The lower plate of a wafer-lapping machine rests on this turning part, in alumina slurry of pH 8 to 10. Heights in mm are from the spindle's flange face.

- Sit on the flange, diameter 170, with six M10 and three dowels of 10 on a 144 circle. Clamp a bearing ring of 95 outside, flush with that face.
- Carry the plate, 638 outside and 230 inside, flat at z 50, on three pins of 16 on a 450 circle.
- Take 1,500 N down and 680 N m.
- Hold a seal 70 × 90 × 10 with its top at z 58, and a V-ring round a 104 collar.
- Clear a hub above, whose skirt of 188 to 198 diameter hangs to z 47.
- Lead slurry from the plate's bore to the rim.
- Keep slurry out of a collar below, diameter 300, top z 13, which sinks 31. The floor round it is at z −35.
- 60 a year.

Ribs, skirt and gutter on a disc of 630 would be slow to cut from solid, so it is sand-cast in GJL-300 with its ribs up, stress-relieved, and machined on its seats. Paint covers the rest.

A web of 20 carries the plate on twelve ribs of 16. Six ribs lie under the slurry channels, which are 10 deep and halve the web there. Three lie under the drive pins and three under threads for lifting eyes.

Without pockets between these ribs the disc would be solid outside the skirt, 44 to 58 thick, and some 32 kg heavier. So twelve are cast into the underside up to z 30, from 176 to 294 off the axis, the first with its middle at 15° and the others every 30°. They leave the ribs 16 to 17 wide at their free edges, and have 2° of draft, corners of 14 and a fillet of 6 at the web.

The channels, 20 wide, start from a gutter round the centre. This is as deep as they are, and leaves the hub's skirt 7 of room.

Underneath, a skirt of 313 inside diameter hangs to z −25. It still overlaps the collar by 7 when that has sunk 31, and stays 10 over the floor.

Six screws at 15 kN hold 6 × 15,000 × 0.15 × 0.072 = 970 N m by friction, so the dowels work only in a jam. Three threads between the screws force the part off.

The model, in FreeCAD:

```python
"""Plate support. Screwed down flat on the spindle's ground flange: friction carries 970 N m, and three dowels take a jam."""

import math

import FreeCAD as App
import Part
from FreeCAD import Vector

SEAT_FIT = 0.02  # press fit of the drive pins, on the diameter
SLIP_FIT = 0.025  # the dowels' holes are wider than the dowels by twice this
DOWEL_D = 10
DOWEL_OUT = 10
LAP_Z = 1015
LOWER_T = 40
SPINDLE_TOP = 925
SPINDLE_FLANGE_D = 170
SPINDLE_BOLT_R = 72
SPINDLE_BOLTS, JACKS, SUPPORT_DOWELS = 6, 3, 3
SUPPORT_TOP, SUPPORT_D = LAP_Z - LOWER_T, 630
SUPPORT_WEB, SUPPORT_RIBS, SUPPORT_RIB, SUPPORT_POCKET = 20, 12, 16, (176, 294)  # the pockets between the ribs reach from and to so far off the axis
DRIVE_PINS = 3
DRIVE_PIN_R = 225
DRIVE_PIN_D = 16
DRIVE_PIN_HOLE = 22
SUPPORT_BORE, SUPPORT_COLLAR_H, SUPPORT_PILOT_H = 86, 8, 8
SEAL_COLLAR_D, SEAL_COLLAR_GAP = 104, 2  # support and sun hub each have a collar, with a lip seal flush in it and a V-ring round it
GUTTER_D, GUTTER_DEEP, CHANNEL_W, CHANNEL_ANGLES = 236, 10, 20, range(30, 360, 60)
SUN_HUB_ROOF = SUPPORT_TOP + SUPPORT_COLLAR_H + SEAL_COLLAR_GAP
SEALS = {"Sun shaft": (70, 90, 10)}  # DIN 3760, by what they run on
SUN_SEAL_TOP = SUN_HUB_ROOF - SEAL_COLLAR_GAP
SUN_SEAL_Z = SUN_SEAL_TOP - SEALS["Sun shaft"][2]
CLEAR = {3: 3.4, 4: 4.5, 5: 5.5, 6: 6.6, 8: 9, 10: 11, 12: 13.5}
CAP_HEAD = {4: (7, 3), 5: (8.5, 4), 6: (10, 5), 8: (13, 6), 10: (16, 8), 12: (18, 10)}  # ISO 4762: head, key
COUNTERBORE = {d: head + 2 for d, (head, _) in CAP_HEAD.items()}
SUNK = {d: d + 1 for d in CAP_HEAD}  # depth of the counterbore
UP = Vector(0, 0, 1)
DOWN = Vector(0, 0, -1)


def polar(r, angle):
    return r * math.cos(math.radians(angle)), r * math.sin(math.radians(angle))


def circle_of(r, count, start=0, z=0):
    return [Vector(*polar(r, start + 360 * k / count), z) for k in range(count)]


def outline(points, corners):
    """A face through the corners; each is rounded if its point has a third number, the radius."""
    runs = []
    for k, (point, p) in enumerate(zip(points, corners)):
        if len(point) < 3:
            runs.append([p])
            continue
        a = (corners[k - 1] - p).normalize()
        b = (corners[(k + 1) % len(corners)] - p).normalize()
        half = a.getAngle(b) / 2
        leg = point[2] / math.tan(half)
        middle = (a + b).normalize() * (point[2] / math.sin(half) - point[2])
        runs.append([p + a * leg, p + middle, p + b * leg])
    edges = []
    for run, following in zip(runs, [*runs[1:], runs[0]]):
        if len(run) == 3:
            edges.append(Part.Arc(*run).toShape())
        edges.append(Part.LineSegment(run[-1], following[0]).toShape())
    return Part.Face(Part.Wire(edges))


def section(*points):
    """Half the section of a round piece, through (diameter, z) or (diameter, z, corner radius)."""
    return outline(points, [Vector(p[0] / 2, 0, p[1]) for p in points])


def drill(places, d, depth, way=DOWN):
    return [Part.makeCylinder(d / 2, depth, p, way) for p in places]


def counterbore(places, screw, depth):
    return drill(places, CLEAR[screw], depth) + drill(places, COUNTERBORE[screw], SUNK[screw])


def support_pocket():
    """The cast pocket between two ribs, with its middle on +x; it narrows toward the web by a draft of 2 degrees."""
    half, floor = math.radians(180 / SUPPORT_RIBS), SUPPORT_TOP - SPINDLE_TOP - SUPPORT_WEB
    wires = []
    for z in (-10, floor):
        draft = (z + 10) * math.tan(math.radians(2))
        ends = SUPPORT_POCKET[0] + draft, SUPPORT_POCKET[1] - draft
        side = [(x, x * math.tan(half) - (SUPPORT_RIB / 2 + draft) / math.cos(half), 14 - draft) for x in ends]
        points = side + [(x, -y, r) for x, y, r in side[::-1]]
        wires.append(outline(points, [Vector(x, y, z) for x, y, _ in points]).OuterWire)
    pocket = Part.makeLoft(wires, True, True)
    return pocket.makeFillet(6, [edge for edge in pocket.Edges if edge.CenterOfMass.z > floor - 1])


SUPPORT_UNDERSIDE = [(200, -SUPPORT_PILOT_H), (204, 22, 10), (309, 22, 6), (313, -25, 2), (329, -25, 2), (331, -8, 10), (SUPPORT_D, 6)]  # as cast, from hub to rim; the skirt laps over the bowl's collar

top, seal = SUPPORT_TOP - SPINDLE_TOP, SEALS["Sun shaft"][1]
gutter, collar = top - GUTTER_DEEP, top + SUPPORT_COLLAR_H

profile = section(
    (SUPPORT_BORE, 0),
    (SPINDLE_FLANGE_D, 0),
    (SPINDLE_FLANGE_D, 1 - SUPPORT_PILOT_H),
    (SPINDLE_FLANGE_D + 2, -SUPPORT_PILOT_H),
    *SUPPORT_UNDERSIDE,
    (SUPPORT_D, top),
    (GUTTER_D, top),
    (GUTTER_D, gutter),
    (SEAL_COLLAR_D, gutter),
    (SEAL_COLLAR_D, collar),
    (seal + 2, collar),
    (seal, collar - 1),
    (seal, SUN_SEAL_Z - SPINDLE_TOP),
    (SUPPORT_BORE, SUN_SEAL_Z - SPINDLE_TOP),
)
part = profile.revolve(Vector(0, 0, 0), UP, 360)

channel = Part.makeBox((SUPPORT_D - GUTTER_D) / 2 + CHANNEL_W, CHANNEL_W, GUTTER_DEEP, Vector((GUTTER_D - CHANNEL_W) / 2, -CHANNEL_W / 2, gutter))
part = part.cut([channel.rotated(Vector(0, 0, 0), UP, angle) for angle in CHANNEL_ANGLES])  # slurry runs from the inner gutter to the rim

pocket = support_pocket()
part = part.cut([pocket.rotated(Vector(0, 0, 0), UP, (k + 0.5) * 360 / SUPPORT_RIBS) for k in range(SUPPORT_RIBS)])  # the ribs stay under channels, drive pins and lifting eyes

holes = counterbore(circle_of(SPINDLE_BOLT_R, SPINDLE_BOLTS, 0, gutter), 10, gutter)
holes += drill(circle_of(SPINDLE_BOLT_R, JACKS, 180 / SPINDLE_BOLTS, gutter), 10, gutter)  # for screws that force it off its dowels
holes += drill(circle_of(SPINDLE_BOLT_R, SUPPORT_DOWELS, 90), DOWEL_D + 2 * SLIP_FIT, DOWEL_OUT + 3, UP)
holes += drill(circle_of(DRIVE_PIN_R, DRIVE_PINS, 0, top), DRIVE_PIN_D - SEAT_FIT, DRIVE_PIN_HOLE)
holes += drill(circle_of(DRIVE_PIN_R, DRIVE_PINS, 180 / DRIVE_PINS, top), 12, DRIVE_PIN_HOLE)  # for lifting eyes

result = part.cut(holes).removeSplitter()
Part.show(result)
```
